Dirt that the brush throws along the floor can shoot past the suction inlet of our pool robot. A soft barrier just beyond the inlet should stop it there.

It hangs under the hull's flat floor, which is 3.5 mm thick and 17.5 mm above the pool floor. Six holes of 4 mm lie in one line across the robot, 21, 63 and 105 mm to each side of the centre. The inlet is 151 mm wide, and its edge is 11.5 mm from that line; on the other side the floor stays flat for 7 mm. The barrier must give way to leaves, twigs and drain covers in both directions of travel, and must not drag all the time. It should be replaceable by hand. Chlorinated water; 30,000 a year.

One TPE moulding makes the barrier, its base and its fastening.

The base is 240 × 10 × 2 mm, so it reaches well past both ends of the inlet and stays on the flat floor. Six plugs of 4 mm fill the holes. Each has a 5.2 mm head above the 3.5 mm floor and a tapered tip to lead it in, so the strip needs no screws and comes out by hand. The tip alone is too short to pull the plug through: its cone jams with 1.4 mm in the hole, 2.1 mm short of the floor's upper face. So each tip ends in a tail 12 mm long, 2.4 mm thick at its root and 2.2 mm at its end, which then stands 10 mm out of the hole to be pulled, and is cut off once the head is through.

The lip hangs to 3 mm above the pool floor. It catches dirt that is thrown along but does not drag on flat tile. It is 2 mm thick at the root and about 1.6 mm at the tip, and bends either way.

Slits divide it into ten tongues, 22.5 mm wide with 1.5 mm between. A twig then lifts one or two of them while the rest stay down.

The soft plugs are simply pulled out of the mould past their heads, so two plates are enough.

The model, in build123d:

```python
"""Scraper strip. A slit lip just beyond the inlet, with plugs for the holes in the hull's floor. z = 0 lies on the underside of that floor, and z points up."""

import math
from build123d import *

DRAFT = 1.0
FINE = 0.55
TUB_WALL = 3.5
FLOOR_Z = 17.5
SCRAPER_L = 240
SCRAPER_PARTS = 10
PLUG_X = (-105, -63, -21, 21, 63, 105)
TAIL_L = 12  # the tails pull the plugs' heads through the floor, and are then cut off


def rect(w, h, r=0, u=0, v=0):
    return [(u + a * w / 2, v + b * h / 2, r) for a, b in ((-1, -1), (1, -1), (1, 1), (-1, 1))]


def lean(height, draft=FINE):
    return abs(height) * math.tan(math.radians(draft))


def outline(corners, grow=0.0, z=0.0):
    """A closed wire through corners (u, v) or (u, v, radius), moved outward by grow."""
    points = [Vector(c[0], c[1], z) for c in corners]
    hand = math.copysign(1, sum(a.X * b.Y - a.Y * b.X for a, b in zip(points, points[1:] + points[:1])))
    bends = []
    for k, corner in enumerate(corners):
        come, go = (points[k] - points[k - 1]).normalized(), (points[(k + 1) % len(points)] - points[k]).normalized()
        turn = math.atan2(come.cross(go).Z, come.dot(go))
        at = points[k] + Vector(come.Y + go.Y, -come.X - go.X) * (hand * grow / (1 + come.dot(go)))
        if len(corner) > 2 and corner[2]:
            radius = max(corner[2] + grow * math.copysign(1, turn * hand), 0.3)
            leg = radius * math.tan(abs(turn) / 2)
            bends.append((at - come * leg, at + (go - come).normalized() * radius * (1 / math.cos(turn / 2) - 1), at + go * leg))
        else:
            bends.append((at,))
    edges = []
    for bend, after in zip(bends, bends[1:] + bends[:1]):
        if len(bend) > 1:
            edges.append(Edge.make_three_point_arc(*bend))
        edges.append(Edge.make_line(bend[-1], after[0]))
    return Wire(edges)


def stack(corners, rows, on=Plane.XY):
    """A solid through one outline at several heights: rows of (z, grow)."""
    wires = [on * outline(corners, grow, z) for z, grow in rows]
    sides = [Face(Wire.make_polygon([a @ 0, a @ 1, b @ 1, b @ 0])) if a.geom_type == GeomType.LINE else Face.make_surface_from_curves(a, b)
             for low, high in zip(wires, wires[1:]) for a, b in zip(low.edges(), high.edges())]
    return Solid(Shell([Face(wires[0]), *sides, Face(wires[-1])]))


def taper(corners, z0, z1, draft=DRAFT, grow=0.0, on=Plane.XY):
    """An outline drawn from z0 to z1, narrowing by the draft."""
    if not draft:
        return Solid.extrude(Face(on * outline(corners, grow, z0)), on.z_dir * (z1 - z0))
    return stack(corners, [(z0, grow), (z1, grow - lean(z1 - z0, draft))], on)


def turned(profile):
    """A solid of revolution about z from corners (r, z) or (r, z, radius)."""
    return Solid.revolve(Face(Plane.XZ * outline(profile)), 360, Axis.Z)


with BuildPart() as scraper:
    add(taper(rect(SCRAPER_L, 10, 2), 0, -2))
    part = SCRAPER_L / SCRAPER_PARTS
    add([taper(rect(part - 1.5, 2, 0, part * (k + 0.5) - SCRAPER_L / 2), -2, 3 - FLOOR_Z) for k in range(SCRAPER_PARTS)])
    plug = turned([(0, 0), (2, 0), (2, TUB_WALL), (2.6, TUB_WALL), (2.6, TUB_WALL + 0.6), (1.2, TUB_WALL + 3), (1.1, TUB_WALL + 3 + TAIL_L), (0, TUB_WALL + 3 + TAIL_L)])
    add([Pos(x, 0) * plug for x in PLUG_X])

result = scraper.part
```
